Each of a wind turbine's three blades is two shells bonded along the chord. This one faces away from the rotor's axis and holds the nuts.

Heights from the blade's foot, radii and angles about the rotor's axis, in mm:
- Seam: at heights 0/400/800 the nose centre lies at radius 289/287/247.5, angle 20.7/-21.4/-65.4°, and the chord points to 139.7/89.8/41.2° (parabolas between). Nose radius 5, tail radius 2.5, centres 172.5 apart.
- Two pins, 5 thick and 7 long, enter along 0° at heights 150 and 650, 80 behind the nose centre.
- Arm faces: height 233, radius 255, at 12°, facing 18°; height 560, radius 245, at -18°, facing -18°. Each has two M6 bolts 29 apart in 11.1 sleeves. The nuts' washers sit 23 beyond, on a 62.6x18.6x1.9 plate centred 2 noseward.
- 900 rpm; blade 1.7 kg, centred at radius 240.
- Rain, -40 to 80 °C.
- 9,000 yearly.

Spin bends the blade most at its bolts. The 240 mm above the upper pair weigh 0.51 kg and pull with 0.51 × 0.24 × 94.2² = 1.1 kN, which at 120 mm is 130 N m. The skin is therefore 2.8 mm thick at the bolts and thins to 1.5 mm within 150 mm.

The shell is pressed in SMC, which forms skin, ribs and bosses in one shot; 9,000 a year carry the tool. The chord never turns more than 50° from square to the pull, so the twisted flank leaves the mould in a straight line.

A 4 mm spar and a solid boss round each bolt pair run down to the seam. The nuts lie in pockets, 65 × 21 mm level with the plate's top, with room for a socket. Their walls slope 40°, which leaves 22° of draft because the bolts stand 18° off the pull.

The upper pin's socket is a slot, so 0.5 mm of error in pin spacing doesn't jam the joint. Notches in the ribs and foot drain water.

CAD program (FreeCAD, mm):

```python
"""Blade outer shell."""

import math
import FreeCAD as App
import Part
from FreeCAD import Vector

POLE_H = 500  # top of the pole that carries the turbine; GENERATOR_Z, COLUMN_Z, the arms' z and BLADE_Z count from its foot
GENERATOR_Z = POLE_H + 99
BOSS_H = 37.5
CORE_DRAFT = 3
COLUMN_Z = GENERATOR_Z + BOSS_H
COLUMN_H = 216.5
LOWER_ARM_T, UPPER_ARM_T = 3.42, 4.76
BOLT_PITCH = 29
# z, angle, reach, skew, way, offset
LOWER_ARM = (GENERATOR_Z - BOSS_H - LOWER_ARM_T / 2, 12, 255, 6, -1, 14)
UPPER_ARM = (COLUMN_Z + COLUMN_H + UPPER_ARM_T / 2, -18, 245, 0, 1, 17.5)
ARMS = (LOWER_ARM, UPPER_ARM)
BLADE_Z, BLADE_H = POLE_H - 187, 800
CHORD, NOSE_R, TAIL_R = 180, 5, 2.5
SPAN = CHORD - NOSE_R - TAIL_R  # from the nose's centre to the tail's
STATIONS = (12, 42, 85, 130)  # behind the nose's centre
FLANK = {1: (11, 16, 16.2, 11.8), -1: (11, 15, 13, 7.8)}
BLADE_EDGES = ((0, 0, NOSE_R, {1: 33, -1: 33}), (SPAN, 0, TAIL_R, {1: -16, -1: -7}))
NOSE_RADIUS, NOSE_ANGLE, TWIST = (289, 287, 247.5), (20.7, -21.4, -65.4), (49.7, -0.2, -48.8)
BLADE_SECTIONS = 13
BLADE_END = [(0, 0.12, 3.5), (2, 0.66, 3.2), (6, 1, 0)]  # rounded ends: from the end, share of the thickness, crown
GRIP = 23  # from the arm's face, on which the inner shell's pad lies, to the plate's top
POCKET_L, POCKET_W, POCKET_SHIFT, POCKET_SLOPE, POCKET_CORNER, POCKET_BLEND = 65, 21, -2, 40, 2, 2
SKIN_THIN, SKIN_THICK, SKIN_RUN = 1.5, 2.8, 150
SEAT_SKIN, SHELL_DRAFT = 5, 1
GLUE_LINE, LIP_LINE = 0.5, 0.1  # the shells close on a narrow lip round the outline; inside it the inner shell stands back, which leaves the glue line
LOCATOR_Z, LOCATOR_BOSS_D, LOCATOR_D, LOCATOR_H = 150, 11, 5, 7  # on the spar, so far from each end, a pin of the inner shell enters the outer one
LOCATOR_PLAY, LOCATOR_SLOT = 0.2, 1  # the upper socket is a slot that points at the lower one
ROOM_NOSE, ROOM_TAIL, ROOM_FLANK, ROOM_END = 0, 167, (0.115, 0.91), 9  # between the glue lands: behind the nose's centre, the share of the flank at even skin, and from each end
SPAR_U, SPAR_T, SPAR_START, SPAR_REACH = 80, 4, 50, 35  # ribs of both shells meet as a spar
BOLT_BOSS_L, BOLT_BOSS_T, CROSS_RIB_T = 56, 16, 2.5  # and as a solid boss round each pair of bolts, with a rib to nose and tail
DRAIN_D, DRAINS = 3, (30, 135)  # half-round notches through cross ribs and foot, so far behind the nose's centre
LIMITER_HOLE = 11.4
PLATE_T = 1.9
PLATE_INSET = 1
PLATE_BED = 0.15  # the bonding cradle squeezes pad and floor to their distance, so the glue line takes up the mouldings' scatter, and the plate comes down on the sleeves


def polar(r, angle, z=0.0):
    return Vector(r * math.cos(math.radians(angle)), r * math.sin(math.radians(angle)), z)


def lean(height, angle):
    return height * math.tan(math.radians(angle))


def frame(origin, x_dir, z_dir):
    return App.Placement(origin, App.Rotation(x_dir, z_dir.cross(x_dir), z_dir, "ZXY"))


def loft(sections, solid=True, ruled=False):
    return Part.makeLoft(sections, solid, ruled, False, 8)


def polygon(points):
    """A closed wire with straight sides."""
    return Part.Wire([Part.makeLine(a, b) for a, b in zip(points, points[1:] + points[:1])])


def rounded(centres, radius, z):
    """A level wire round equal circles: two centres give a slot, four a rounded rectangle."""
    sweep = 360 / len(centres)
    arcs = [Part.makeCircle(radius, Vector(x, y, z), Vector(0, 0, 1), 90 + (k - 1) * sweep, 90 + k * sweep) for k, (x, y) in enumerate(centres)]
    edges = []
    for arc, following in zip(arcs, arcs[1:] + arcs[:1]):
        edges += [arc, Part.makeLine(arc.valueAt(arc.LastParameter), following.valueAt(following.FirstParameter))]
    return Part.Wire(edges)


def spline(points, knots, first, last):
    """The cubic spline that passes the points at the knots, with the derivatives first and last at its ends."""
    t = [knots[0]] * 3 + list(knots) + [knots[-1]] * 3
    rows = [(points[0] + first * ((knots[1] - knots[0]) / 3), 0)]
    for i in range(1, len(points) - 1):
        m = i + 3
        before = (t[m + 1] - t[m]) ** 2 / ((t[m + 1] - t[m - 1]) * (t[m + 1] - t[m - 2]))
        after = (t[m] - t[m - 1]) ** 2 / ((t[m + 1] - t[m - 1]) * (t[m + 2] - t[m - 1]))
        pole, share = rows[-1]
        pivot = 1 - before - after - before * share
        rows.append(((points[i] - pole * before) * (1 / pivot), after / pivot))
    poles = [points[-1], points[-1] - last * ((knots[-1] - knots[-2]) / 3)]
    for pole, share in reversed(rows):
        poles.append(pole - poles[-1] * share)
    poles.append(points[0])
    poles.reverse()
    curve = Part.BSplineCurve()
    curve.buildFromPolesMultsKnots(poles, [4] + [1] * (len(points) - 2) + [4], [float(knot) for knot in knots], False, 3)
    return curve.toShape()


def tangent_arc(start, tangent, end):
    chord = end - start
    halfway = Vector(tangent).normalize() + Vector(chord).normalize()
    return Part.Arc(start, start + halfway * (chord.Length / halfway.dot(halfway)), end).toShape()


def chord_plane(z):
    """The level plane at z with its origin in the nose's centre, X along the chord and Y toward the rotor's axis."""
    t = z / BLADE_H
    radius, angle, twist = (a * (1 - t) * (1 - 2 * t) + 4 * b * t * (1 - t) + c * t * (2 * t - 1) for a, b, c in (NOSE_RADIUS, NOSE_ANGLE, TWIST))
    return App.Placement(polar(radius, angle, z), App.Rotation(Vector(0, 0, 1), 90 + twist))


def blade_point(z, u, height=0.0, crown=0.0):
    """u behind the nose's centre and height outside the chord; crown arches the section upward."""
    return chord_plane(z + 4 * crown * u * (SPAN - u) / SPAN**2).multVec(Vector(u, -height, 0))


def skin_at(z):
    """The skin swells from each side toward each pair of bolts."""
    away = min(SKIN_RUN, *(abs(z - pad_plane(arm).Base.z) for arm in ARMS))
    return SKIN_THIN + (SKIN_THICK - SKIN_THIN) * math.cos(math.pi / 2 * away / SKIN_RUN) ** 2


def airfoil(z, skin=0.0, share=1.0, crown=0.0):
    """Nose, outer flank, tail and inner flank at height z, each of them skin inside the blade's surface."""
    turn = chord_plane(z).Rotation
    centres = [(blade_point(z, u, height), (r - skin) * share) for u, height, r, _ in BLADE_EDGES]
    knots = (-NOSE_R / 2, *STATIONS, SPAN)
    arch, flanks = Vector(0, 0, 4 * crown / SPAN), []
    for side in (1, -1):
        along, out = turn.multVec(Vector(1, 0, 0)), turn.multVec(Vector(0, -side, 0))
        rise, fall = (lean(share, slopes[side]) for *_, slopes in BLADE_EDGES)
        start, end = (centre + (out - along * slope).normalize() * r for (centre, r), slope in zip(centres, (rise, fall)))
        points = [start, *(blade_point(z, u, side * (h - skin) * share, crown) for u, h in zip(STATIONS, FLANK[side])), end]
        flanks.append(spline(points, knots, along + out * rise + arch, along + out * fall - arch))
    outer, inner = flanks
    first, last = knots[0], knots[-1]
    nose = tangent_arc(inner.valueAt(first), inner.tangentAt(first) * -1, outer.valueAt(first))
    tail = tangent_arc(outer.valueAt(last), outer.tangentAt(last), inner.valueAt(last))
    return [nose, outer, tail, inner]


def levels(first):
    return [first + (BLADE_H - 2 * first) * k / (BLADE_SECTIONS - 1) for k in range(BLADE_SECTIONS)]


def twisted_body():
    """The airfoil lofted up the helix between two rounded ends."""
    foot = [airfoil(z, 0, share, -crown) for z, share, crown in BLADE_END]
    middle = [airfoil(z) for z in levels(BLADE_END[-1][0])]
    top = [airfoil(BLADE_H - z, 0, share, crown) for z, share, crown in reversed(BLADE_END)]
    faces = [face for rows in (foot, middle, top) for face in loft([Part.Wire(row) for row in rows], solid=False).Faces]
    for nose, outer, tail, inner in (foot[0], top[-1]):
        for arc in (nose, tail):
            closing = Part.makeLine(arc.valueAt(arc.LastParameter), arc.valueAt(arc.FirstParameter))
            faces.append(Part.Face(Part.Wire([arc, closing])))
        faces += Part.makeRuledSurface(outer, inner).Faces
    skin = Part.Compound(faces)
    skin.sewShape()
    return Part.makeSolid(skin.Shells[0])


def beside_seam(shift, margin=30):
    """A block outside the seam, which follows the chord, shifted along the pull, and leaves nose and tail square to the pull."""
    chords = [[blade_point(z, u) + Vector(shift, 0, 0) for u in (0, SPAN)] for z in levels(-margin)]
    back = max(end.x for chord in chords for end in chord) + margin
    near, far = min(nose.y for nose, _ in chords) - margin, max(tail.y for _, tail in chords) + margin
    return loft([
        polygon([Vector(nose.x, near, nose.z), nose, tail, Vector(tail.x, far, nose.z), Vector(back, far, nose.z), Vector(back, near, nose.z)])
        for nose, tail in chords
    ])


def room_section(z):
    """The inside of the skin, with a ramp down past the seam at nose and tail."""
    flank = airfoil(z, skin_at(z))[1]
    first, last = (flank.getParameterByLength(share * flank.Length) for share in ROOM_FLANK)
    start, end = flank.valueAt(first), flank.valueAt(last)
    nose, tail = (blade_point(z, u, -1) for u in (ROOM_NOSE, ROOM_TAIL))
    return Part.Wire([Part.makeLine(nose, start), flank.Curve.toShape(first, last), Part.makeLine(end, tail), Part.makeLine(tail, nose)])


def spar_section(z):
    """The spar stands along the pull. It thickens, and its ends spread, toward the skin."""
    spread = (2 * z - BLADE_H) / (BLADE_H - 2 * SPAR_START)
    corners = ((-SPAR_REACH, -1), (SPAR_REACH, -1), (SPAR_REACH, 1), (-SPAR_REACH, 1))
    return polygon([blade_point(z + spread * lean(x, SHELL_DRAFT), SPAR_U) + Vector(x, s * (SPAR_T / 2 + lean(x, SHELL_DRAFT)), 0) for x, s in corners])


def locator_planes():
    """In the seam, on the spar: Z along the pull, X from one locator toward the other."""
    low, high = (blade_point(z, SPAR_U) for z in (LOCATOR_Z, BLADE_H - LOCATOR_Z))
    return [frame(at, Vector(0, high.y - low.y, high.z - low.z), Vector(1, 0, 0)) for at in (low, high)]


def locator_bosses():
    r, flare = LOCATOR_BOSS_D / 2, lean(SPAR_REACH, SHELL_DRAFT)
    boss = Part.makeCone(r - flare, r + flare, 2 * SPAR_REACH, Vector(0, 0, -SPAR_REACH))
    return [boss.transformed(plane.toMatrix()) for plane in locator_planes()]


def locator_sockets():
    low, high = locator_planes()
    bottom, top = -LOCATOR_H, LOCATOR_H + 2 * GLUE_LINE
    wide, narrow = ((LOCATOR_D + LOCATOR_PLAY) / 2 - lean(x, CORE_DRAFT) for x in (bottom, top))
    socket = Part.makeCone(wide, narrow, top - bottom, Vector(0, 0, bottom))
    centres = [(LOCATOR_SLOT / 2, 0), (-LOCATOR_SLOT / 2, 0)]
    slot = loft([rounded(centres, wide, bottom), rounded(centres, narrow, top)], ruled=True)
    return [socket.transformed(low.toMatrix()), slot.transformed(high.toMatrix())]


def cross_rib(arm, length, thickness):
    """Level, centred between an arm's bolts, and drafted along the pull."""
    middle = frame(pad_plane(arm).multVec(Vector(0, 0, GRIP / 2)), Vector(0, 1, 0), Vector(1, 0, 0))
    reach = (length - thickness) / 2
    sections = [rounded([(reach, 0), (-reach, 0)], thickness / 2 + lean(x, SHELL_DRAFT), x) for x in (-2 * GRIP, 2 * GRIP)]
    return loft(sections, ruled=True).transformed(middle.toMatrix())


def pad_plane(arm):
    """The outer face of an arm's tab, between its bolts, in the blade's coordinates: Z points into the blade, Y up."""
    z, angle, reach, skew, way, offset = arm
    tab = frame(Vector(reach, 0, way * offset), polar(1, 90 + skew), polar(1, skew))
    return App.Placement(Vector(0, 0, z - BLADE_Z), App.Rotation(Vector(0, 0, 1), angle)) * tab


def flared(plane, length, width, slope, depth):
    """A pocket: a rounded rectangle on the plane that widens by slope over depth."""
    sections = []
    for offset in (0, depth):
        grow = lean(offset, slope)
        radius = POCKET_CORNER + grow / 4
        x, y = length / 2 + grow - radius, width / 2 + grow - radius
        sections.append(rounded([(x, y), (-x, y), (-x, -y), (x, -y)], radius, offset))
    return loft(sections, ruled=True).transformed(plane.toMatrix())


def pocket_plane(arm, depth=GRIP):
    return pad_plane(arm) * App.Placement(Vector(POCKET_SHIFT, 0, depth), App.Rotation())


def blade_room():
    """The hollow of the shell, between its lands, ribs and bosses."""
    room = loft([room_section(z) for z in levels(0)])
    for z, way in ((ROOM_END, 1), (BLADE_H - ROOM_END, -1)):
        end = App.Placement(blade_point(z, SPAN / 2), App.Rotation(Vector(0, 0, 1), Vector(-lean(1, SHELL_DRAFT), 0, way)))
        room = room.cut(Part.makeBox(2 * CHORD, 2 * CHORD, CHORD, Vector(-CHORD, -CHORD, -CHORD)).transformed(end.toMatrix()))
    solids = [loft([spar_section(z) for z in levels(SPAR_START)]), *locator_bosses()]
    for arm in ARMS:
        seat = pocket_plane(arm, GRIP - SEAT_SKIN)
        solids.append(flared(seat, POCKET_L + SEAT_SKIN, POCKET_W + SEAT_SKIN, POCKET_SLOPE, GRIP))
        solids.append(cross_rib(arm, BOLT_BOSS_L, BOLT_BOSS_T))
        solids.append(cross_rib(arm, 2 * CHORD, CROSS_RIB_T))
    for solid in solids:
        room = room.cut(solid)
    return room


def drains():
    """Upright rods in the seam: through both cross ribs on each side of the spar, and through the foot."""
    places = [(pad_plane(arm).Base.z, u) for arm in ARMS for u in DRAINS] + [(ROOM_END / 2, DRAINS[0])]
    ends = [(blade_point(z - ROOM_END, u), blade_point(z + ROOM_END, u)) for z, u in places]
    return [Part.makeCylinder(DRAIN_D / 2, (top - foot).Length).transformed(frame(foot, Vector(-1, 0, 0), top - foot).toMatrix()) for foot, top in ends]


def blade_body():
    """The outside, with a pocket for each pair of nuts."""
    body = twisted_body()
    for arm in ARMS:
        body = body.cut(flared(pocket_plane(arm), POCKET_L, POCKET_W, POCKET_SLOPE, GRIP))
    mouths = [wire for face in body.Faces for wire in face.Wires if not wire.isSame(face.OuterWire)]
    body = body.makeFillet(POCKET_BLEND, [edge for mouth in mouths for edge in mouth.Edges])
    for arm in ARMS:
        bed = pocket_plane(arm, GRIP - PLATE_T - PLATE_BED)
        body = body.cut(flared(bed, POCKET_L - 2 * PLATE_INSET, POCKET_W - 2 * PLATE_INSET, NIB_SLOPE, 2 * PLATE_T))
    return body


NIB_SLOPE = 20

shell = blade_body().common(beside_seam(LIP_LINE / 2))
for socket in locator_sockets():
    shell = shell.cut(socket)
shell = shell.cut(blade_room())
for drain in drains():
    shell = shell.cut(drain)
for arm in ARMS:
    for x in (-BOLT_PITCH / 2, BOLT_PITCH / 2):
        hole = Part.makeCylinder(LIMITER_HOLE / 2, 2 * GRIP, Vector(x, 0, 0))
        shell = shell.cut(hole.transformed(pad_plane(arm).toMatrix()))

result = shell
Part.show(result)
```
